The main switches of a battery cart, its radio receiver and its charging inlet sit on one removable panel at its front. The panel also closes the opening through which its wiring is reached.

Positions count from the opening's centre:
- The opening is 455 × 210. Ten M6 threads surround it, at x ±81 and ±243 with z ±120, and at x ±243 with z 0.
- Fittings for 22 mm holes: key switch, emergency stop (40 across, 39 high) and two lamps. Contact blocks behind are 30 × 38.
- Radio receiver: 220 × 100 with corners of radius 14, 60 deep, with two M4 screws from behind, 160 apart. Its lead passes a cable gland M16 × 1.5 beside it.
- Charging inlet, 230 V: flange 94 × 44, body 56 × 30 with round ends, two M4 screws 76 apart from the front.
- The stop must be easy to hit, clear of everything else.
- Dusty shop; 12 a year.

I start with the stop button and put it near the top, 72 mm up and 60 mm left of the centreline. On the centreline the receiver's corner would come within 16 mm of it, and the receiver stands out 21 mm further than the button. At x -60 the receiver is 64 mm from the button's edge. From the button's centre it is 77 mm to the gland, 85 mm to the key and 140 mm to the nearest lamp, so a hand finds it without touching any of them.

The receiver goes below right and the inlet below left, under the key. The gland sits between them at the receiver's height. Everything behind the panel stays inside the 455 × 210 mm opening.

The panel is flat S235, 525 × 280 × 4 mm, and overlaps the opening by 35 mm all round. Laser cutting gives the plain cut-outs in one pass: 22.3 mm for the fittings, a 57 × 31 mm slot for the inlet and 6.6 mm for the ten screws. The 4 mm thickness holds M4 threads for the inlet, so it needs no nuts behind. The gland's hole is threaded too.

Paint under the panel's screws can insulate it from the frame, so without an earth lead a loose wire at the 230 V inlet could make it live. An M5 thread at x -200, z 0, kept bare of paint behind, takes a 4 mm² earth lead to the frame. For the lead's other end I ask the frame's designer for an M6 thread of its own, also bare of paint.

The part in FreeCAD (millimetres):

```python
"""Control panel.

The origin is the opening's centre, on the panel's back; x points right and y up (the brief's z), seen from the front.
The places of the fittings are given from the cart's middle and the rail heads; on_panel() turns them into the panel's own.
"""

import FreeCAD as App
import Part
from FreeCAD import Vector

PANEL_X, PANEL_Z, PANEL = 562, 205, (525, 280, 4)
PANEL_PITCH = (162, 120)
BUTTON_HOLE, BUTTON_Z = 22.3, 277  # IEC 60947-5-1
KEY_X, STOP_X, GREEN_X, YELLOW_X = -707, -622, -482, -412  # the stop stands clear of the receiver
RECEIVER_AT = (-437, 200)
RECEIVER_PITCH = 160
GLAND_AT = (-619, 200)
INLET_AT = (KEY_X, 135)
INLET_BODY = (56, 30)
INLET_PITCH = 76
PANEL_EARTH_AT = (-762, 205)  # M5 for the earth lead, kept bare of paint behind
BOTH = (-1, 1)


def pair(pitch, centre=(0, 0)):
    return [(centre[0] + s * pitch / 2, centre[1]) for s in BOTH]


def panel_holes():
    return [((i - 1.5) * PANEL_PITCH[0], k * PANEL_PITCH[1]) for k in (-1, 0, 1) for i in range(4) if k or i in (0, 3)]


def on_panel(x, z):
    return x + PANEL_X, z - PANEL_Z


def holes(d, points):
    return [Part.makeCylinder(d / 2, PANEL[2] + 2, Vector(x, y, -1)) for x, y in points]


def slot(length, width, centre):
    x, y = centre
    r = width / 2
    s = length / 2 - r
    a, b = Vector(x - s, y - r, -1), Vector(x + s, y - r, -1)
    c, d = Vector(x + s, y + r, -1), Vector(x - s, y + r, -1)
    outline = [
        Part.LineSegment(a, b),
        Part.Arc(b, Vector(x + s + r, y, -1), c),
        Part.LineSegment(c, d),
        Part.Arc(d, Vector(x - s - r, y, -1), a),
    ]
    wire = Part.Wire([g.toShape() for g in outline])
    return Part.Face(wire).extrude(Vector(0, 0, PANEL[2] + 2))


piece = Part.makeBox(*PANEL, Vector(-PANEL[0] / 2, -PANEL[1] / 2, 0))
piece = piece.makeFillet(5, [e for e in piece.Edges if abs(e.Length - PANEL[2]) < 1e-6])

cuts = holes(6.6, panel_holes())
cuts += holes(BUTTON_HOLE, [on_panel(x, BUTTON_Z) for x in (KEY_X, STOP_X, GREEN_X, YELLOW_X)])
cuts += holes(4.5, pair(RECEIVER_PITCH, on_panel(*RECEIVER_AT)))
cuts.append(slot(INLET_BODY[0] + 1, INLET_BODY[1] + 1, on_panel(*INLET_AT)))
cuts += holes(16, [on_panel(*GLAND_AT)])
cuts += holes(4, pair(INLET_PITCH, on_panel(*INLET_AT)))
cuts += holes(5, [on_panel(*PANEL_EARTH_AT)])

result = piece.cut(cuts)
Part.show(result)
```
